Design the toothed piece that holds a clock's mainspring after each turn of the key. It is fast on the winding arbor, on a knurled seat of 6.5 mm nominal diameter and 1.5 mm length, between a 10 mm collar and a wheel face that runs 0.1 mm away. On that wheel a click, 1.5 mm thick, pivots 13.5 mm from the arbor's axis. Its boss comes in to 10.4 mm from the axis, and its flat nose meets the teeth 52° round from the pivot, pushing square to the radius at about 8.2 mm. The spring's torque is at most 1.3 N·m. The key should lose little when it is released. The yearly need is 40,000.

1.3 N·m at 8.2 mm is about 160 N on one tooth. The click's nose is flat and pushes square to the radius, so I make the holding faces radial: the push then has no part that lifts the click out.

The teeth run from 7.3 to 9 mm radius. That 1.7 mm step over 1.5 mm of thickness gives about 2.5 mm² of contact and 64 MPa, which hard brass sheet carries. The tips stay 1.4 mm clear of the click's boss.

Fourteen teeth let the arbor slip back by 26° at most when the key is released. They are about 4 mm apart at the tips, coarse enough to stamp cleanly in 1.5 mm sheet. Each has a narrow land at tip and root, so the die has no knife edges.

The 6.5 mm bore is pierced in the same die and pressed on the knurl, which bites into the brass and carries the torque.

CAD program (FreeCAD, mm):

```python
"""Ratchet."""

from math import cos, radians, sin

import FreeCAD as App
import Part
from FreeCAD import Vector


def polar(r, angle):
    return Vector(r * cos(radians(angle)), r * sin(radians(angle)), 0)


RATCHET_BORE = 6.5
GREAT_T = 1.5
RATCHET_TEETH = 14
RATCHET_R = 9
RATCHET_ROOT = 7.3

pitch = 360 / RATCHET_TEETH
tooth = [(RATCHET_ROOT, 0), (RATCHET_ROOT, 2), (RATCHET_R, pitch - 2.5), (RATCHET_R, pitch)]

points = [polar(r, a + k * pitch) for k in range(RATCHET_TEETH) for r, a in tooth]
profile = Part.Face(Part.makePolygon(points + [points[0]]))
blank = profile.extrude(Vector(0, 0, GREAT_T))
bore = Part.makeCylinder(RATCHET_BORE / 2, GREAT_T + 2, Vector(0, 0, -1))

result = blank.cut(bore)
Part.show(result)
```
